In a plug-on busbar joint, two copper fingers 1 mm thick grip a contact clip 5 mm thick from both sides, and a spring is needed at each end of each pair to press them on with about 29 N a side, beside metal at 70 °C; a joint has eight, so 160,000 are made a year. It sits in an insulating cell 10.2 mm wide, and depths count from the cell's ceiling: the fingers' front edges lie at 0.5 mm, with notches 10.4 mm long cut down to 1.7 mm, the clip's flat flanks run from 13.6 to 19.6 mm, and the fingers flare outward from about 16 mm. It is pushed on from the front, over fingers already in place on both sides of spacers 3.9 mm wide, and must not wander along them.

The spring must reach over the fingers and press about 15 mm down, in a cell 10.2 mm wide. A U-shaped clasp of flat strip does this and needs no fixing: 9.3 mm wide, with its back 0.3 mm under the ceiling.

The legs press at about 14.7 mm, between the top of the clip's flat flank and the start of the flare, so the force goes straight through finger and clip. Below that the toes turn out by 20°. Once their tips are past the fingers' front edges, they open the clasp the rest of the way as it is pushed on, and they keep clear of the flare.

At 10 mm long it drops into the fingers' notches with 0.2 mm each side, which holds it in place. In 0.6 mm strip the back sees 29 × 14.1 × 6 / (10 × 0.6²) = 680 MPa, a job for hard-rolled 301 stainless. The strip is sheared and wrapped round a mandrel. As seated, the legs stand just 0.2 mm inside the fingers' faces; forming bends them 5° further to give the force, which is still to be tested. That also brings the free toes' tips, 15.8 mm below the bends, from 8.2 mm apart to 8.2 − 2 × 15.8 × sin 5° = 5.4 mm. Two fingers on their spacers measure 3.9 + 2 × 1 = 5.9 mm, so the tips would land on their edges: a tool must spread them to 8 mm as the clasp is started.

The part in OpenSCAD (millimetres):

```openscad
// Finger spring, drawn as seated. X runs along the fingers and Z toward the front; the cell's ceiling is at Z = 6.5.

$fn = 96;

BAR_T = 4;
RIDER_T = 0.5;
FINGER_T = 1;
CLASP_L = 10;
CLASP_T = 0.6;
CLASP_R = 2.4;
CLASP_W = 9.7;
CLASP_TOP = 6.2;
CLASP_TOUCH = -8.6;
CLASP_TOE = 2.3;
CLASP_TOE_ANGLE = 20;
PRELOAD = 0.2;  // how far leaf springs stand into what they press
RIDER_W = BAR_T + 2 * RIDER_T;

// A section's points, from those of its right half.
function both_sides(half) =
    concat(half, [for (i = [len(half) - 1 : -1 : 0]) [-half[i][0], half[i][1]]]);

// Right half of the finger spring's middle line, from the toe to the back.
function finger_spring_points() =
    let (touch = RIDER_W / 2 + FINGER_T + CLASP_T / 2 - PRELOAD)
    [
        [touch + CLASP_TOE * sin(CLASP_TOE_ANGLE), CLASP_TOUCH - CLASP_TOE * cos(CLASP_TOE_ANGLE)],
        [touch, CLASP_TOUCH],
        [(CLASP_W - CLASP_T) / 2, CLASP_TOP - CLASP_T / 2]
    ];

function heading(a, b) = atan2(b[1] - a[1], b[0] - a[0]);
function left(angle) = [-sin(angle), cos(angle)];

// A line with its corners rounded to radius r, shifted to its left by d.
function rounded_line(points, r, d) =
    let (last = len(points) - 1)
    concat(
        [points[0] + d * left(heading(points[0], points[1]))],
        [
            for (i = [1 : last - 1])
                let (
                    start = heading(points[i - 1], points[i]),
                    turn = (heading(points[i], points[i + 1]) - start + 540) % 360 - 180,
                    bend = sign(turn) * r,
                    centre = points[i]
                        - r * tan(abs(turn) / 2) * [cos(start), sin(start)]
                        + bend * left(start),
                    steps = ceil(abs(turn) * $fn / 360)
                )
                for (k = [0 : steps])
                    centre + (d - bend) * left(start + turn * k / steps)
        ],
        [points[last] + d * left(heading(points[last - 1], points[last]))]
    );

// A strip of the given width along a rounded line, with square ends.
module strip(points, r, width) {
    one = rounded_line(points, r, width / 2);
    other = rounded_line(points, r, -width / 2);
    polygon(concat(one, [for (i = [len(other) - 1 : -1 : 0]) other[i]]));
}

module spring() {
    rotate([90, 0, 90])
        linear_extrude(height = CLASP_L, center = true)
            strip(both_sides(finger_spring_points()), CLASP_R + CLASP_T / 2, CLASP_T);
}

spring();
```
